The encoder room at the back of a servo motor needs a lid that comes off for service and goes back on tight. IP65, in oil and coolant spray.

Datum: the joint face, outward positive.
- The room's rim is 153.8 mm across flats, with its corners cut to 192.5 mm across, and 4 mm wide.
- Four M4 threads, 10 mm deep, lie at the middles of the flats on a 141 mm circle, in bosses 9 mm across that end level with the rim. They are inside the sealing line, so water at a screw must not get past it.
- A flat rubber gasket, 2 mm thick and 2 mm wide, starts 1.7 mm inside the rim's edge and works at 1.5 mm.
- The encoder, 56 mm across, stands 2.5 mm out of the room.

The lid may be 15 mm high, and nothing may stand out of its back. Annual need: 5,000.

The cover carries no load beyond its screws, so it is a thin A380 die casting, 10 mm high with a 3 mm back, used as cast and then painted. Its room is 7 mm deep, which leaves 4.5 mm over the encoder. Diagonal ribs, 2.5 mm high, stiffen the back and still clear the encoder by 2 mm.

The gasket lies in a rebate 1.5 mm deep. Outside it a 1.2 mm land shuts on the rim, and a pad at each screw stands level with that land. Metal thus stops the squeeze, whatever the screw's torque.

Each screw hole is sunk so that an M4 head is flush with a 1 mm bonded seal under it. The hole's two core pins meet at the seal's seat, so it is narrowest there, 4.5 mm, and the rubber lip bears on metal.

Four lips, 14 mm long, drop inside the rim's corners with 0.4 mm of play and locate the cover. One rear edge also has a small half-round notch.

The part in CadQuery (millimetres):

```python
"""Rear cover."""

import math
import cadquery as cq

SIDE, CORNER = 155, 18
HALF = SIDE / 2
ACROSS_CORNERS = (SIDE - CORNER) * math.sqrt(2)
FRONT_L, HOUSING_L, REAR_L, LENGTH = 60, 126, 50, 246
REAR_AT = FRONT_L + HOUSING_L
GASKET, GASKET_GAP = 2, 1.5  # self-adhesive flat gaskets, free and squeezed against metal stops
SEALING_T = 1
COVER_AT = REAR_AT + REAR_L
COVER_L = LENGTH - COVER_AT
CLEARANCE = {2.5: 2.9, 4: 4.5, 5: 5.5, 6: 6.6}
REAR_DRAFT = 0.7
REAR_WALL = 4
RIM_INSET = REAR_L * math.tan(math.radians(REAR_DRAFT))
COVER_PCD = 141
COVER_T, COVER_RIM, COVER_DRAFT, COVER_EDGE = 3, 4.5, 1.5, 0.8
NICK_D, NICK_L, NICK_Y = 4, 5, 24
LIP_L, LIP_T, LIP_H, LIP_PLAY = 14, 2, 2.5, 0.4  # four lips locate the cover
COVER_LAND, STOP_PAD_L, STOP_PAD_W = 1.2, 5.6, 8  # the land outside the gasket's rebate shuts on the room's rim
HEAD_SINK_D, HEAD_SINK = 8, 4  # counterbore for an M4 cap screw
QUARTERS = (0, 90, 180, 270)


def slope(degrees):
    return math.tan(math.radians(degrees))


def octagon_points(inset=0):
    """The body's chamfered square, moved inward by inset."""
    far, near = HALF - inset, HALF - CORNER - inset * slope(22.5)
    return [(far, near), (near, far), (-near, far), (-far, near), (-far, -near), (-near, -far), (near, -far), (far, -near)]


def octagon(z, inset=0, radius=None):
    points = octagon_points(inset)
    sketch = cq.Sketch().polygon(points + points[:1])
    if radius:
        sketch = sketch.vertices().fillet(radius).reset()
    return sketch.moved(cq.Location((0, 0, z)))


def rounded_rect(length, width, radius):
    return cq.Sketch().rect(length, width).vertices().fillet(radius).reset()


def turned(part, angle):
    """The part turned about z."""
    return part.rotate((0, 0, 0), (0, 0, 1), angle)


def hanging(part, x, y, z):
    """The part turned upside down, its foot at (x, y, z)."""
    return part.rotate((0, 0, 0), (1, 0, 0), 180).translate((x, y, z))


def peg(top_d, height, draft):
    """A drafted boss or core pin that stands on the origin."""
    return cq.Workplane(obj=cq.Solid.makeCone(top_d / 2 + height * slope(draft), top_d / 2, height))


def rib(r0, r1, z0, z1, top):
    """A drafted rib along x."""
    foot = top / 2 + (z1 - z0) * slope(2)
    return (
        cq.Workplane("YZ", origin=(r0, 0, 0))
        .polyline([(-foot, z0), (foot, z0), (top / 2, z1), (-top / 2, z1)])
        .close()
        .extrude(r1 - r0)
    )


def screw_core(top, sunk):
    """The core pins for an M4 cap screw whose head is flush at height top. They meet at the seat of the bonded seal, which then carries the lip."""
    hole, sink, floor, draft = CLEARANCE[4] / 2, HEAD_SINK_D / 2, top - sunk, slope(4)
    return (
        cq.Workplane("XZ")
        .polyline([
            (0, -GASKET),
            (hole + (floor + GASKET) * draft, -GASKET),
            (hole, floor),
            (sink - sunk * draft, floor),
            (sink, top),
            (0, top),
        ])
        .close()
        .revolve(360, (0, 0, 0), (0, 1, 0))
    )


COVER_SINK = HEAD_SINK + SEALING_T


def make_rear_cover():
    depth, rim, land = COVER_L - COVER_T, RIM_INSET + COVER_RIM, RIM_INSET + COVER_LAND
    lip = ACROSS_CORNERS / 2 - RIM_INSET - REAR_WALL - LIP_PLAY

    room = (
        cq.Workplane()
        .placeSketch(octagon(0, rim, 3), octagon(depth, rim + depth * slope(4), 3))
        .loft()
        .faces(">Z").edges().fillet(1)
    )
    boss = hanging(peg(HEAD_SINK_D + 3, COVER_L, 4), COVER_PCD / 2, 0, COVER_L)
    for angle in QUARTERS:
        room = room.cut(turned(boss, angle))
    web = hanging(rib(-SIDE, SIDE, 0, COVER_T + 2.5, 2.5), 0, 0, COVER_L)
    for angle in (45, 135):
        room = room.cut(turned(web, angle))
    # the gasket's rebate
    rebate = (
        cq.Workplane()
        .placeSketch(octagon(0, land, 2), octagon(GASKET_GAP, land + GASKET_GAP * slope(4), 2))
        .loft()
    )
    room = room.union(rebate)

    cover = (
        cq.Workplane()
        .placeSketch(octagon(0, RIM_INSET), octagon(COVER_L, RIM_INSET + COVER_L * slope(COVER_DRAFT)))
        .loft()
        .faces(">Z").edges().fillet(COVER_EDGE)
        .cut(room)
        .cut(hanging(peg(NICK_D, NICK_L, 4), HALF - RIM_INSET, NICK_Y, COVER_L))
    )
    tongue = (
        cq.Workplane("XY", origin=(lip - LIP_T / 2 - LIP_H * slope(3), 0, -LIP_H))
        .placeSketch(rounded_rect(LIP_T, LIP_L, 0.8))
        .extrude(LIP_H + depth + 1, taper=-3)
    )
    for angle in QUARTERS:
        cover = cover.union(turned(tongue, 45 + angle))
    # a pad at each screw bears on the boss of its thread, level with the land
    pad = (
        cq.Workplane("YX", origin=((COVER_PCD - STOP_PAD_L) / 2 + 1.5, 0, GASKET_GAP))
        .placeSketch(rounded_rect(STOP_PAD_W, STOP_PAD_L, 1))
        .extrude(GASKET_GAP, taper=4)
    )
    for angle in QUARTERS:
        cover = cover.union(turned(pad, angle))
    core = screw_core(COVER_L - GASKET_GAP, COVER_SINK).translate((COVER_PCD / 2, 0, GASKET_GAP))
    for angle in QUARTERS:
        cover = cover.cut(turned(core, angle))
    return cover


result = make_rear_cover()
```
